Two 85 mm hull shells of a pool-going robotic fish meet end to end with a 7 mm gap, and this piece joins them at one set angle, seals both and lets an 18 mm wide harness plug through, 7 mm above the axis. Each shell has an 80 mm mouth that narrows to a 78.5 mm bore, between 8 and 10 mm inside the front shell and 11 and 13 mm inside the rear one; three radial M3 screws, 120° apart from 45° above port, enter 5 and 8 mm inside them, and one more comes up from the keel in mid-gap. A notch in each mouth finds a 3 mm key 2 mm inside it, 105° from port over the top in the front shell and 250° in the rear one. Gas at 0.3 bar can push each shell off with 145 N, a round power board, 56 mm across, stands behind, within the rear mouth, on three M3 posts 23 mm from the axis, a battery tray is screwed on at 28.5 mm to each side and 17 mm below the axis, and 500 are needed a year.

The piece must seal two bores and hold threads without letting water in by them. I turn it from acetal bar, which does not swell in water and needs no mould at 500 a year.

A 7 mm web carries the board, with a 24 mm hole for the plug. Spigots 16 and 19 mm long reach into the shells. Each has an O-ring groove near its tip: 2.5 mm cord in a 1.9 mm gland, squeezed 24%. Behind it a step fits the 80 mm mouth with 0.05 mm play a side, so the screws cannot pull the shell out of round.

The spigots' inside radius is 28.5 mm. The radial holes are blind and end at 30 mm, which leaves 1.5 mm of wall between the wet threads and the dry hull. A hole for a 3 mm key on each side lets each shell go on one way only.

The part in CadQuery (millimetres):

```python
"""Bulkhead. The origin lies on the hull's axis at the front shell's end, with x aft and z up.

BAND_X and STRAP_SCREW_X count from the tip of the fish's dome, and angles run from port over the top.
"""

import cadquery as cq

HULL_R = 42.5
DOME_L = 65
RING_W = 15
FRONT_L = 77
BAND_W = 7
FRONT_X = DOME_L + RING_W
BAND_X = FRONT_X + FRONT_L
M3 = 3
M3_PITCH = 0.5
TAP_RUN = 0.8  # thread past a screw's tip, and drilled hole past the thread
DRILL_POINT = 0.3  # of the diameter
BORE_R = 39.25
STEP = 0.75
STEP_PLAY, LAND_PLAY = 0.05, 0.1  # a side
STEP_R = BORE_R + STEP - STEP_PLAY
SEAL_L, RAMP_L = 6.5, 2  # the sealing land, and the ramp up to the step
RING_IN_R = 28.5
GROOVE_W = 3.3
GLAND = 1.9  # from the groove's root to the bore: 24% squeeze, and over 12% with all sizes at their limits and the screws tight
GROOVE_IN = 2  # from the spigot's end
LEAD_L, LEAD_R = 1.5, 0.5  # lead-in for the O-rings
EDGE = 0.5
KEEL_AT = 270
RADIAL_THREAD = 8.4
AXIAL_THREAD = 7
KEY_HOLE = 2.9
KEY_DEEP = 5.7
KEY_IN = 2
BAND_KEY_AT = 105
KEY_AT = 250  # the rear shell's key
STRAP_AT = (45, 165, 285)
STRAP_SCREW_X = (152, 172)
FORE_SPIGOT_L, AFT_SPIGOT_L = 16, 19
LINK_Z, LINK_HOLE = 7, 24  # the harness to the head
BAND_THREAD = 10.8
BATTERY_TRAY_HOLES = [(-28.5, -17), (28.5, -17)]
POWER_POSTS = [(0, 23), (-20, -11.5), (20, -11.5)]


def radial(x, angle, r):
    """A place on the hull at station x, with z pointing outward and x aft."""
    return cq.Location((x, 0, 0), (1, 0, 0), 90 - angle) * cq.Location((0, 0, r))


def aft(x, y=0, z=0):
    """A place with z pointing aft and y up."""
    return cq.Location(cq.Plane((x, y, z), (0, 1, 0), (1, 0, 0)))


def turned(section):
    """A round part about z, from its (radius, height) outline."""
    return cq.Workplane("XZ").polyline(section).close().revolve(360, (0, 0, 0), (0, 1, 0))


def drilled(d, deep, thread=0.0, major=0.0):
    """The room of a blind hole below z = 0, with its drill point and, if it is tapped, its thread."""
    mouth = [(major / 2, 1), (major / 2, -thread), (d / 2, -thread)] if thread else [(d / 2, 1)]
    return turned([(0, 1), *mouth, (d / 2, -deep), (0, -deep - DRILL_POINT * d)])


def tapped(thread):
    return drilled(M3 - M3_PITCH, thread + TAP_RUN, thread, M3)


def spigot(end, way, length, r=BORE_R):
    """Outline of the spigot for a bore of radius r, from its free end to its shoulder: lead-in, O-ring groove, ramp and step."""
    far, land, step = GROOVE_IN + GROOVE_W, r - LAND_PLAY, r + STEP - STEP_PLAY
    profile = [(0, land - LEAD_R), (LEAD_L, land), (GROOVE_IN, land), (GROOVE_IN, r - GLAND), (far, r - GLAND), (far, land), (SEAL_L, land), (SEAL_L + RAMP_L, step), (length, step)]
    return [(end + way * x, radius) for x, radius in profile]


end = BAND_W + AFT_SPIGOT_L
section = [(0, 0), (0, RING_IN_R), (EDGE - FORE_SPIGOT_L, RING_IN_R), (-FORE_SPIGOT_L, RING_IN_R + EDGE), *spigot(-FORE_SPIGOT_L, 1, FORE_SPIGOT_L),
           (0, HULL_R), (BAND_W, HULL_R), *spigot(end, -1, AFT_SPIGOT_L)[::-1],
           (end, RING_IN_R + EDGE), (end - EDGE, RING_IN_R), (BAND_W, RING_IN_R), (BAND_W, 0)]
bulkhead = (
    cq.Workplane("XY").polyline(section).close().revolve(360, (0, 0, 0), (1, 0, 0))
    .cut(cq.Workplane("YZ").center(0, LINK_Z).circle(LINK_HOLE / 2).extrude(BAND_W))
    .cut(cq.Workplane("YZ").pushPoints(POWER_POSTS).circle(M3 / 2).extrude(BAND_W))
)

blind_holes = [
    (tapped(AXIAL_THREAD), [aft(end, y, z) for y, z in BATTERY_TRAY_HOLES]),
    (tapped(RADIAL_THREAD), [radial(x - BAND_X, a, STEP_R) for x in STRAP_SCREW_X for a in STRAP_AT]),
    (drilled(KEY_HOLE, KEY_DEEP), [radial(-KEY_IN, BAND_KEY_AT, STEP_R), radial(BAND_W + KEY_IN, KEY_AT, STEP_R)]),
    (tapped(BAND_THREAD), [radial(BAND_W / 2, KEEL_AT, HULL_R)]),
]
for hole, places in blind_holes:
    for place in places:
        bulkhead = bulkhead.cut(cq.Workplane(obj=hole.val().moved(place)))

result = bulkhead
```
